The same fitting closes both ends of a drone's compass mast: upright as its foot, and inverted as the seat of the receiver. Datum: the flat outer face, on the mast's axis; z along the mast; mm.

- Mast: aluminium rod, 4 across, which ends 3 from the datum face. Its flat, 1.5 from the axis and 4 long, is centred at z = 14.
- As the foot, it is held by two M3 cap screws, heads 5.5 across, 9 each side of the axis.
- As the seat, a receiver 54 across is stuck to the flat face with foam tape.
- The rod may not turn in it, since that would shift the compass heading.
- Side load: 1.5 N at the receiver, 118 above the foot.
- Nothing in its body may be magnetic.
- 100 a year.

A round flange with a round stem is a lathe part, and 6061 leaves the compass alone.

The flange is 25 mm across and 2 mm thick, which gives the tape about 475 mm² and leaves 1.9 mm of metal outside the screw holes. The stem is 10 mm across, so the cap heads clear it and its 0.8 mm root fillet.

The bore is 4.1 mm and blind. The rod stops on its floor at z = 3, which puts the flat opposite the set screw without measuring. An M3 set screw at z = 14 bears on that flat and fixes the heading. It must be A4 stainless: the usual blackened steel screw is magnetic, and in the seat it would lie only 14 mm below the receiver's tape. The stem's wall gives it nearly 3 mm of thread. With 17 mm of rod held in a 20 mm high fitting, the mast has little room to lean. A small chamfer leads the rod in.

The model, in build123d:

```python
"""Mast fitting."""

import math
from build123d import *

M3_PLATE = 3.2  # in plates
FITTING_FLOOR = 3
FITTING_D, FITTING_T, FITTING_STEM, FITTING_H, FITTING_BORE, FITTING_HOLE_X, FITTING_SET_Z = 25, 2, 10, 20, 4.1, 9, 14
FITTING_FILLET, FITTING_LEAD_IN = 0.8, 0.5
UP = (Align.CENTER, Align.CENTER, Align.MIN)

drill_point = FITTING_BORE / 2 / math.tan(math.radians(59))
with BuildPart() as fitting:
    with BuildSketch(Plane.XZ) as half:
        Polygon((FITTING_BORE / 2, FITTING_FLOOR), (0, FITTING_FLOOR - drill_point), (0, 0), (FITTING_D / 2, 0), (FITTING_D / 2, FITTING_T), (FITTING_STEM / 2, FITTING_T),
                (FITTING_STEM / 2, FITTING_H - 1), (FITTING_STEM / 2 - 1, FITTING_H), (FITTING_BORE / 2 + FITTING_LEAD_IN, FITTING_H), (FITTING_BORE / 2, FITTING_H - FITTING_LEAD_IN), align=None)
        fillet(half.vertices().filter_by(lambda v: (v.X, v.Y) == (FITTING_STEM / 2, FITTING_T)), FITTING_FILLET)
    revolve(axis=Axis.Z)
    with Locations((FITTING_HOLE_X, 0), (-FITTING_HOLE_X, 0)):
        Cylinder(M3_PLATE / 2, 3 * FITTING_T, mode=Mode.SUBTRACT)
    with Locations((0, 0, FITTING_SET_Z)):
        Cylinder(3 / 2, FITTING_STEM, align=UP, rotation=(-90, 0, 0), mode=Mode.SUBTRACT)  # tapped M3

result = fitting.part
```
